Inside a breaker, the plastic handle sits on a rocker that carries the front ends of two main springs over centre. Positions are from its pivot, in the rocker's own frame: forward, then up, in mm.

- Pivot: 6 mm studs on two frames, whose inner faces are 18.1 mm either side of the middle.
- Springs: 10 mm either side of the middle, 11 mm in diameter, 2.2 mm wire. Their hooks centre on (39.2, 3.5) and pull back with up to 260 N each.
- Handle: a slot 22.4 mm high, its floor 42 mm forward, with a 3.6 mm post at 3.5 up and, 10 mm either side of the middle, pockets 3 mm deep for the springs' hooks.
- Reset pin: 5 mm, across the rocker at (30, 13).
- On stop: a 7 mm sleeve at (8.5, 15.6). Off stop: 6 mm studs at (11, −10.5).
- Swing: 31°.
- It must survive 150 N on the handle, 70 mm from the pivot.

Make 30,000 a year.

The springs must pass through the middle of the part, so it is a U: a web in front to hold their hooks and a leg on each side. It is stamped from 2 mm S355 and zinc plated.

The web sets the thickness. Two pulls of 260 N, each 6.9 mm from a leg's middle, bend it with 1,794 N mm. Across the eyes 14.4 mm of width remains, so the stress is about 187 MPa. Sheet of 1.5 mm would see 332 MPa, too near the yield of 355.

- Four 3.8 mm eyes, in pairs 7.4 mm apart, take the hooks without any added bracket.
- The legs are 31.8 mm apart inside and 35.8 mm outside. That clears the springs by 0.4 mm and the frames by 0.2 mm a side.
- The legs' edges are themselves the stops: 12.1 mm above the pivot for on, 7.5 mm below it for off.
- Each leg rises locally round the reset pin's hole.
- The web is 22 mm high to fill the handle's slot, and a 4 mm hole takes its post.

The model, in build123d:

```python
"""Yoke. The origin is on the pivot, midway between the legs; x runs back, so that forward is -x, and y runs up."""

from build123d import *

def turn(point, angle):
    return Vector(point).rotate(Axis.Z, angle)


SIDES = (-1, 1)
PIVOT = Vector(29, 83)
CRADLE = Vector(26, 100.5)
SLEEVE_D = 7
PIN_D = 5
STUD_D = 6
PLAY = 0.1
SHEET = 2
SPRING_X = 10
YOKE_X = 15.9
YOKE_TOP = 42
YOKE_HALF = 7.5
WEB_MIDDLE = 3.5
WEB_HALF = 11
OFF = 10
ON = 19
YOKE_STOP = turn(CRADLE - PIVOT, ON).Y - SLEEVE_D / 2
EYES, EYE_D = [(WEB_MIDDLE + y, s * SPRING_X) for s in SIDES for y in (-3.7, 3.7)], 3.8  # for the main springs' hooks
RESET_PIN = PIVOT + turn((-30, 13), OFF)  # on the way to off, it presses the tripped mechanism back until it latches


def outline(*corners, holes=()):
    """A plate's face from its corners (x, y, radius) and holes (x, y, diameter); a Vector may stand for x, y."""
    def point(item):
        return Vector(*item[:-1])
    with BuildSketch() as face:
        with BuildLine():
            FilletPolyline([point(c) for c in corners], radius=[c[-1] for c in corners], close=True)
        make_face()
        for hole in holes:
            with Locations(point(hole)):
                Circle(hole[-1] / 2, mode=Mode.SUBTRACT)
    return face.sketch


def strip(thickness, radius, *points):
    """The section of a bent strip, from its middle line and inner bend radius."""
    with BuildSketch() as face:
        with BuildLine():
            FilletPolyline(*points, radius=radius + thickness / 2)
        trace(line_width=thickness)
    return face.sketch


def channel(cheek, web, way, inside, thickness, radius=1):
    """A sheet U with two like cheeks: the web's outer face lies at x = web, the cheeks stand along x toward way."""
    x, z = web + way * thickness / 2, inside + thickness / 2
    section = strip(thickness, radius, (x + way * 60, -z), (x, -z), (x, z), (x + way * 60, z))
    extrude(Plane.XZ * section, 60, both=True)
    extrude(cheek, 30, both=True, mode=Mode.INTERSECT)


def drill_x(x, places, diameter, depth=20, mode=Mode.SUBTRACT):
    with Locations([(x, y, z) for y, z in places]):
        Cylinder(diameter / 2, depth, rotation=(0, 90, 0), mode=mode)


pin = turn(RESET_PIN - PIVOT, -OFF)
with BuildPart() as yoke:
    leg = outline((-50, WEB_MIDDLE - WEB_HALF, 0), (7.5, -YOKE_HALF, 7), (7.5, YOKE_STOP, 7), (-23.5, YOKE_STOP, 2), (pin + Vector(4, 5.2), 3),
                  (pin + Vector(-3, 5.2), 3), (-36, WEB_MIDDLE + WEB_HALF, 2), (-50, WEB_MIDDLE + WEB_HALF, 0),
                  holes=[(0, 0, STUD_D + PLAY), (pin, PIN_D + 0.1)])
    channel(leg, -YOKE_TOP, 1, YOKE_X, SHEET, 1.6)
    drill_x(-YOKE_TOP, [(WEB_MIDDLE, 0)], 4)
    drill_x(-YOKE_TOP, EYES, EYE_D)

result = yoke.part
```
